A voltage converter in a small robot loses up to 14.5 W, and its only heat sink is the robot's 2.28 mm aluminium base plate. Two blocks, one under each end flange, must carry it and lead the heat down.

Each flange is 2 mm thick, with two M3 clearance holes 18 mm apart. The plate has the same holes right below, for screws from underneath. M3 × 8 screws are in stock for both.

Between the blocks stands a plastic box, 19 mm high, which the converter passes over and must not touch. The box's side is 6.1 mm from the line of the holes. Ten blocks a year, for a workshop with a saw and a drill press.

Heat has to cross about 20 mm with little loss, so the block is solid 6061 aluminium. Flat bar of 3/8 × 7/8 inch does most of the work: its 22.2 mm width becomes the height, and lifts the converter 3.2 mm clear of the box. The bar's drawn faces bear on plate and flange, so they need no milling. The saw only cuts it to 26 mm.

One block conducts with 0.022 m / (167 W/m K × 2.3 cm²) = about 0.57 K/W. Two side by side lose 4 K at 14.5 W.

At 9.5 mm thick, the block stays 1.3 mm from the box. Two holes of 2.5 mm, 18 mm apart, go right through and are tapped M3 for 9.5 mm from both ends. One drilling so serves the screws from above and below, which reach in about 6 mm.

The part in build123d (millimetres):

```python
"""Heat block. Two of them carry the converter clear of all plastic, and lead its heat into the base plate"""

from build123d import *

UP = (Align.CENTER, Align.CENTER, Align.MIN)
M3_CORE = 2.5
HEAT_BLOCK = (9.525, 26, 22.225)
HEAT_BLOCK_PITCH = 18
HEAT_BLOCK_THREAD = 9.5
HEAT_BLOCK_HOLES = [(0, i * HEAT_BLOCK_PITCH / 2) for i in (1, -1)]

with BuildPart() as block:
    Box(*HEAT_BLOCK, align=UP)
    with Locations(*HEAT_BLOCK_HOLES):
        Cylinder(M3_CORE / 2, HEAT_BLOCK[2], align=UP, mode=Mode.SUBTRACT)
        with Locations((0, 0, 0), (0, 0, HEAT_BLOCK[2] - HEAT_BLOCK_THREAD)):
            Cylinder(1.5, HEAT_BLOCK_THREAD, align=UP, mode=Mode.SUBTRACT)

result = block.part
```
